- One of two posts on the back of a worn arm support; each carries a shoulder bracket above the waist.
- Datum: heights from the belt's lower edge; forward distances from the bracket's swing pin.
- The bracket lies on the outer face, with M5 threads 6 mm forward at heights 358 and 410. A 10 mm switch barrel passes through at 0 forward, height 384.
- A crossbar's front face is 10 behind, at heights 364 to 404. A back plate's rear face is 19 forward, at 327 to 441.
- The waist plate's rear face is 60 forward, with 4.5 mm holes on the post's middle plane at heights 65 and 115.
- Load: 20 N m of forward bending, 40 in proof. It should be light.
- Two 3 mm cables climb the inner face and must be tied.
- Rain and sweat. 1,200 a year.

The back plate and the waist plate lie 41 mm apart fore and aft, so the post has to curve. Laser cutting the curve from 8 mm 6061-T6 plate needs no bending tool and leaves flat side faces for the bracket.

The depth is 28 mm, which leaves 0.5 to the crossbar and 0.5 to the back plate. Between heights of about 124 and 344 both faces are milled down to a 2 mm web between 4 mm rails. The material stays at the edges, where bending needs it: 40 N m over a section modulus of about 720 mm³ is 56 MPa, against a yield of 240.

Three oblong holes, 11 wide and 20 to 36 long, lighten the web and let cable ties pass round a rail. The rails' outer edges are rounded to 1.5 mm.

The foot is tapped M4, 12 deep, in its front edge. The top stays at full thickness round the two M5 clearance holes for the bracket and the 10.5 mm hole for the switch. Black anodising guards it against sweat.

The model, in CadQuery:

```python
"""Upright. Two rounded rails and a thin web with oblong holes; x forward, y up."""

import math
import cadquery as cq

LIFT_Z = 450  # lift shaft above the belt's lower edge
M5_CLEAR = 5.5
CLEVIS_Y = -66
UPRIGHT_SCREWS = (26, -6)
FOOT_DEPTH = 12
SENSOR_THREAD = 10
UPRIGHT_W, UPRIGHT_T, UPRIGHT_RAIL, UPRIGHT_WEB, UPRIGHT_ROUND = 28, 8, 4, 2, 1.5
UPRIGHT_X, UPRIGHT_Z, UPRIGHT_KNEES, UPRIGHT_BEND = (4.5, 46), (420, 55), (292, 147), 150
UPRIGHT_POCKET_Z, UPRIGHT_HOLES, UPRIGHT_HOLE_L, UPRIGHT_HOLE_W, UPRIGHT_EYE_Z = (334, 134), (294, 237, 180), (20, 28, 36), 11, 322
FOOT_SCREWS = (65, 115)
WAIST_X = UPRIGHT_X[1] + UPRIGHT_W / 2
SHOULDER_Z = LIFT_Z + CLEVIS_Y  # height of the clevises and the crossbar

# the slope between the knees, and the heights where the two bends start and end
SLOPE = math.atan2(UPRIGHT_X[1] - UPRIGHT_X[0], UPRIGHT_KNEES[0] - UPRIGHT_KNEES[1])
BEND_TOP = UPRIGHT_KNEES[0] + UPRIGHT_BEND * math.tan(SLOPE / 2)
BEND_LOW = UPRIGHT_KNEES[1] - UPRIGHT_BEND * math.tan(SLOPE / 2)
BEND_RISE = UPRIGHT_BEND * math.sin(SLOPE)
BENDS = (BEND_TOP, BEND_TOP - BEND_RISE, BEND_LOW + BEND_RISE, BEND_LOW)


def spine_place(z):
    """The middle line at that height: its x and its lean from upright, in radians."""
    (x0, x1), r = UPRIGHT_X, UPRIGHT_BEND
    if z >= BENDS[0]:
        return x0, 0
    if z > BENDS[1]:
        lean = math.asin((BENDS[0] - z) / r)
        return x0 + r * (1 - math.cos(lean)), lean
    if z >= BENDS[2]:
        return x0 + (UPRIGHT_KNEES[0] - z) * math.tan(SLOPE), SLOPE
    if z > BENDS[3]:
        lean = math.asin((z - BENDS[3]) / r)
        return x1 - r * (1 - math.cos(lean)), lean
    return x1, 0


def beside(z, side, along=0):
    """A point square off the middle line at that height, and further down along it."""
    x, lean = spine_place(z)
    return (
        x + side * math.cos(lean) + along * math.sin(lean),
        z + side * math.sin(lean) - along * math.cos(lean),
    )


def upright_outline():
    w = UPRIGHT_W / 2
    top, bottom = UPRIGHT_Z
    a, b, c, d = BENDS
    return (
        cq.Workplane("XY")
        .moveTo(*beside(top, w))
        .lineTo(*beside(a, w))
        .threePointArc(beside((a + b) / 2, w), beside(b, w))
        .lineTo(*beside(c, w))
        .threePointArc(beside((c + d) / 2, w), beside(d, w))
        .lineTo(*beside(bottom, w))
        .lineTo(*beside(bottom, -w))
        .lineTo(*beside(d, -w))
        .threePointArc(beside((c + d) / 2, -w), beside(c, -w))
        .lineTo(*beside(b, -w))
        .threePointArc(beside((a + b) / 2, -w), beside(a, -w))
        .lineTo(*beside(top, -w))
        .close()
    )


def upright_pocket():
    """The pocket's outline; its lower end lies within the lower bend."""
    w = UPRIGHT_W / 2 - UPRIGHT_RAIL
    top, bottom = UPRIGHT_POCKET_Z
    a, b, c, _ = BENDS
    return (
        cq.Workplane("XY", origin=(0, 0, UPRIGHT_WEB / 2))
        .moveTo(*beside(top, w))
        .lineTo(*beside(a, w))
        .threePointArc(beside((a + b) / 2, w), beside(b, w))
        .lineTo(*beside(c, w))
        .threePointArc(beside((c + bottom) / 2, w), beside(bottom, w))
        .threePointArc(beside(bottom, 0, w), beside(bottom, -w))
        .threePointArc(beside((c + bottom) / 2, -w), beside(c, -w))
        .lineTo(*beside(b, -w))
        .threePointArc(beside((a + b) / 2, -w), beside(a, -w))
        .lineTo(*beside(top, -w))
        .threePointArc(beside(top, 0, -w), beside(top, w))
        .close()
    )


UPRIGHT_BOLTS = [(-UPRIGHT_SCREWS[1], SHOULDER_Z + way * UPRIGHT_SCREWS[0]) for way in (1, -1)]
UPRIGHT_EYE = (UPRIGHT_X[0], UPRIGHT_EYE_Z)
SENSOR_HOLE = (0, SHOULDER_Z, SENSOR_THREAD + 0.5)

upright = (
    upright_outline()
    .extrude(UPRIGHT_T / 2, both=True)
    .edges("|Z")
    .edges(">Y or <Y")
    .fillet(5)
    .faces("|Z")
    .edges()
    .fillet(UPRIGHT_ROUND)
)

pocket = upright_pocket().extrude(UPRIGHT_T)
upright = upright.cut(pocket).cut(pocket.mirror("XY"))

for z, length in zip(UPRIGHT_HOLES, UPRIGHT_HOLE_L):
    x, lean = spine_place(z)
    upright = upright.cut(
        cq.Workplane("XY")
        .pushPoints([(x, z)])
        .slot2D(length, UPRIGHT_HOLE_W, 90 + math.degrees(lean))
        .extrude(UPRIGHT_T, both=True)
    )

upright = upright.cut(
    cq.Workplane("XY")
    .pushPoints([*UPRIGHT_BOLTS, UPRIGHT_EYE])
    .circle(M5_CLEAR / 2)
    .extrude(UPRIGHT_T, both=True)
)
upright = upright.cut(
    cq.Workplane("XY")
    .pushPoints([SENSOR_HOLE[:2]])
    .circle(SENSOR_HOLE[2] / 2)
    .extrude(UPRIGHT_T, both=True)
)
upright = upright.cut(
    cq.Workplane("YZ", origin=(WAIST_X, 0, 0))
    .pushPoints([(z, 0) for z in FOOT_SCREWS])
    .circle(2)
    .extrude(-FOOT_DEPTH)
)

result = upright
```
